- Bolts a servo motor to its machine and holds the bearing that fixes the shaft.
- Datum: mounting face and shaft axis, rearward positive; x right, y up, seen from the rear.
- Machine: 40 j6 pilot, 2.5 mm high; four M5 screws on a 63 mm circle at 45°.
- Bearing 12 × 28 × 8, at 7 to 15 mm, held both ways. It carries 239 N radially, 75 N thrust either way and up to 53 N of forward preload.
- Housing starts at 9 mm: 48 H7 seat, 8.5 mm deep, sealed by a 45 × 1.5 O-ring. The winding starts at 17.5 mm.
- Four M3 bolts, heads 5.5 × 3 mm, at (±13.5, 23.5) and (±23.5, −13.5), 1,500 N each as tightened, about 2,800 N at 125 °C. Heads stay below the mounting face.
- A 2 mm dowel at (9, −24.8) clocks the housing.
- Case up to 125 °C; room 62 mm square; 5,000 a year.

At 5,000 a year this is an A380 die casting, turned on both sides. The plate is 55 mm square and 9 mm thick.

One 28 mm bore runs in from the front to a shoulder at 15 mm. The shoulder takes a push on the shaft. A pull is held by adhesive, backed by a circlip in a 29.4 mm groove. The adhesive is needed because the aluminium seat opens by about 0.03 mm against the steel ring at 125 °C.

The back is cored into six pockets between 2 mm ribs, which keeps the sections even for casting. The pockets stop 3.5 mm from the mounting face, and the spigot keeps about 1.9 mm of wall under its O-ring groove.

Bolt heads sit in 6 mm counterbores, 5 mm deep, so they lie 2 mm below the face with 4 mm of metal under them. A shallow relief round the pilot lets the machine's edge seat flat.

The model, in CadQuery:

```python
"""Front flange."""

from math import asin, cos, degrees, radians, sin, tan
import cadquery as cq

DRAFT, CORE_DRAFT, CAST_R = 1, 2.5, 1  # die castings: outside, on cores, inside corners
LEAD_IN, EDGE_BREAK, FACE_STOCK = 0.5, 0.3, 0.5
M3_CLEAR = 3.4
M3_HEAD_BORE = 6
FRAME, FRAME_R, FLANGE_T = 55, 4.5, 9
BOLT_CIRCLE, MOUNT_D = 63, 5.8
PILOT_D, PILOT_H, PILOT_RELIEF_W, PILOT_RELIEF_H = 40, 2.5, 1.5, 0.2
TIE_NEAR, TIE_FAR, TIE_SEAT = 13.5, 23.5, 5
TIE_BOLTS = [(-TIE_NEAR, TIE_FAR), (TIE_NEAR, TIE_FAR), (TIE_FAR, -TIE_NEAR), (-TIE_FAR, -TIE_NEAR)]
SEAT_D = 48
SPIGOT_D = 47.98
SPIGOT_BORE = 42.4
GROOVE_W = 2
GROOVE_H = 1.15
GROOVE_AT = 2.5
DOWEL_D = 2
DOWEL_AT = (9, -24.8)
DOWEL_OUT = 3.5
FLANGE_DOWEL_L = 8
FLANGE_DOWEL_DEPTH = FLANGE_DOWEL_L - DOWEL_OUT
FRONT_OD = 28
FRONT_W = 8
FRONT_Z = 7
FRONT_SEAT = FRONT_OD + 0.021
BORE_CLIP_T = 1.2
BORE_CLIP_GROOVE = 29.4
CLIP_PLAY = 0.1
FLANGE_END, FLANGE_BORE, FLANGE_HUB_D, FLANGE_FLOOR, FLANGE_RIBS, RIB_T, POCKET_R, CORNER_CORE_D = 17, 24, 33.4, 3.5, 6, 2, 2, 3.8


def polar(r, angle):
    return r * cos(radians(angle)), r * sin(radians(angle))


def turned(points):
    """A round piece from its half section (r, z)."""
    return cq.Workplane("XZ").polyline(points).close().revolve(360, (0, 0, 0), (0, 1, 0))


def ring(outside, bore, z0, z1):
    section = cq.Workplane("XY", origin=(0, 0, z0)).circle(outside / 2)
    if bore:
        section = section.circle(bore / 2)
    return section.extrude(z1 - z0)


def bore(d, mouth, floor, lead=LEAD_IN):
    """What a bore with a lead-in chamfer takes away."""
    inward = lead if floor > mouth else -lead
    return turned([(0, mouth), (d / 2 + lead, mouth), (d / 2, mouth + inward), (d / 2, floor), (0, floor)])


def dowel_hole(d, depth):
    """A blind hole from z = 0 downward, with its lead-in and the drill's point."""
    r = d / 2
    return turned([(0, 0), (r + EDGE_BREAK, 0), (r, -EDGE_BREAK), (r, -depth), (0, -depth - r * tan(radians(31)))])


def spigot(root, end):
    """A centring spigot with its O-ring groove and lead-in."""
    way, r = (1 if end > root else -1), SPIGOT_D / 2
    near, far = (root + way * (GROOVE_AT + side * GROOVE_W / 2) for side in (-1, 1))
    floor = SEAT_D / 2 - GROOVE_H
    return turned([(0, root), (r, root), (r, near), (floor, near), (floor, far), (r, far),
                   (r, end - way * LEAD_IN), (r - LEAD_IN, end), (0, end)])


def pocket_outline(hub_d, ribs, z, inset=0):
    """The room between two ribs, about +x, with its walls moved inward by the inset."""
    outer, inner, r = SPIGOT_BORE / 2 - inset, hub_d / 2 + inset, POCKET_R - inset
    wall = 180 / ribs + 90  # direction square to the rib
    # The corner arcs keep their centres whatever the inset
    c_out, c_in = SPIGOT_BORE / 2 - POCKET_R, hub_d / 2 + POCKET_R
    a_out, a_in = (180 / ribs - degrees(asin((RIB_T / 2 + POCKET_R) / c)) for c in (c_out, c_in))
    mid_out, mid_in = (a_out + wall) / 2, (wall + a_in + 180) / 2

    def on_corner(c, a, angle):
        (x, y), (dx, dy) = polar(c, a), polar(r, angle)
        return x + dx, y + dy

    return (
        cq.Workplane("XY", origin=(0, 0, z))
        .moveTo(*polar(outer, -a_out))
        .threePointArc((outer, 0), polar(outer, a_out))
        .threePointArc(on_corner(c_out, a_out, mid_out), on_corner(c_out, a_out, wall))
        .lineTo(*on_corner(c_in, a_in, wall))
        .threePointArc(on_corner(c_in, a_in, mid_in), polar(inner, a_in))
        .threePointArc((inner, 0), polar(inner, -a_in))
        .threePointArc(on_corner(c_in, -a_in, -mid_in), on_corner(c_in, -a_in, -wall))
        .lineTo(*on_corner(c_out, -a_out, -wall))
        .threePointArc(on_corner(c_out, -a_out, -mid_out), polar(outer, -a_out))
        .close()
        .val()
    )


def cored_pockets(hub_d, ribs, first, mouth, floor):
    """The rooms between the ribs of an end shield, the first of them about that angle."""
    inset = abs(mouth - floor) * tan(radians(CORE_DRAFT))
    room = cq.Solid.makeLoft([pocket_outline(hub_d, ribs, floor, inset), pocket_outline(hub_d, ribs, mouth)], True)
    pocket = cq.Workplane(obj=room).faces("<Z").edges().fillet(CAST_R).val()
    return cq.Workplane("XY").polarArray(0, first, 360, ribs).eachpoint(lambda loc: pocket.moved(loc))


MOUNT_HOLES = [polar(BOLT_CIRCLE / 2, 45 + 90 * k) for k in range(4)]


def flange_outline():
    return cq.Sketch().rect(FRAME, FRAME).vertices().fillet(FRAME_R).reset()


def corner_cores():
    """The back is also cored beside each corner where there is no bolt."""
    mouth, floor, r = FLANGE_T + FACE_STOCK + CAST_R, FLANGE_FLOOR, CORNER_CORE_D / 2
    end_r = r - (mouth - floor) * tan(radians(CORE_DRAFT))
    core = turned([(0, floor), (end_r, floor), (r, mouth), (0, mouth)]).faces("<Z").edges().fillet(CAST_R).val()
    return cq.Workplane("XY").pushPoints([(x, -y) for x, y in TIE_BOLTS]).eachpoint(lambda loc: core.moved(loc))


pilot = ring(PILOT_D, 0, -PILOT_H, 0).faces("<Z").edges().chamfer(LEAD_IN)

flange = (
    cq.Workplane("XY")
    .placeSketch(flange_outline())
    .extrude(FLANGE_T, taper=DRAFT)
    .union(pilot)
    .cut(ring(PILOT_D + 2 * PILOT_RELIEF_W, PILOT_D, 0, PILOT_RELIEF_H))
    .union(spigot(FLANGE_T, FLANGE_END))
    # One bore is the empty seal recess and the seat of the fixed bearing
    .cut(bore(FRONT_SEAT, -PILOT_H, FRONT_Z + FRONT_W))
    .cut(ring(FLANGE_BORE, 0, -PILOT_H, FLANGE_END))
    .cut(ring(BORE_CLIP_GROOVE, 0, FRONT_Z - BORE_CLIP_T - CLIP_PLAY, FRONT_Z))
    .cut(cored_pockets(FLANGE_HUB_D, FLANGE_RIBS, 180 / FLANGE_RIBS, FLANGE_END + FACE_STOCK, FLANGE_FLOOR))
    .cut(corner_cores())
    .cut(cq.Workplane("XY").pushPoints(MOUNT_HOLES).circle(MOUNT_D / 2).extrude(FLANGE_T))
    .cut(cq.Workplane("XY").pushPoints(TIE_BOLTS).circle(M3_CLEAR / 2).extrude(FLANGE_T))
    .cut(cq.Workplane("XY").pushPoints(TIE_BOLTS).circle(M3_HEAD_BORE / 2).extrude(TIE_SEAT))
    .cut(dowel_hole(DOWEL_D, FLANGE_DOWEL_DEPTH).translate((*DOWEL_AT, FLANGE_T)))
)

result = flange
```
